A thin ABS cover on an underwater vehicle needs something for its fixing screws to bite into: 80 pieces a year, one inside each end wall. The screw is a 3.5 x 22 thread-forming one, and comes up through a 12 mm shelf with its axis 6 mm from the wall's inner face at shelf level. The walls lean 3° over the piece as they rise; one kind is flat, the other bulges toward it at a radius of 53 mm. The piece stands on the shelf and holds the cover's rim just clear of it, against a steady lift of 3 N. A foam float leaves it a space 12.2 mm wide and 12.1 mm high.

The screw reaches 22 - 12 = 10 mm above the shelf, so the block is 12 mm high, with a 2.8 mm pilot hole right through. It is 12 mm wide, which fits the float's notch and leaves 4.6 mm of plastic on each side of the hole.

The bonding face leans 3° like the walls and stands 5.9 mm from the screw at the foot, which leaves 0.1 mm for glue. It is flat, so one block serves both kinds of wall: against the bulging one the gap grows by 6² / (2 x 53) = 0.34 mm at the edges, and glue fills that. The other side is half round, like the end of a routed notch.

It is printed solid in ASA, with the screw hole upright. The 12 x 12 mm face carries 3 N at 0.02 MPa.

The model, in CadQuery:

```python
"""Fairing block. Drawn about its screw; the fairing's wall lies toward +x."""

from math import radians, tan
import cadquery as cq

PILOT = {2.2: 1.7, 2.9: 2.3, 3.5: 2.8}  # holes for thread-forming screws
FAIRING_LEAST_DRAFT = 3  # degrees that the cover's end walls lean over the block
BLOCK_R, BLOCK_H, GLUE_GAP = 6, 12, 0.1  # a block for a screw is bonded to each end wall

face = BLOCK_R - GLUE_GAP
part = (
    cq.Workplane("XZ")
    .polyline([(0, 0), (face, 0), (face - BLOCK_H * tan(radians(FAIRING_LEAST_DRAFT)), BLOCK_H), (0, BLOCK_H)])
    .close()
    .extrude(BLOCK_R, both=True)
)
back = (
    cq.Workplane("XY")
    .moveTo(0, BLOCK_R)
    .threePointArc((-BLOCK_R, 0), (0, -BLOCK_R))
    .close()
    .extrude(BLOCK_H)
)
pilot = cq.Workplane("XY").circle(PILOT[3.5] / 2).extrude(BLOCK_H)

result = part.union(back).cut(pilot)
```
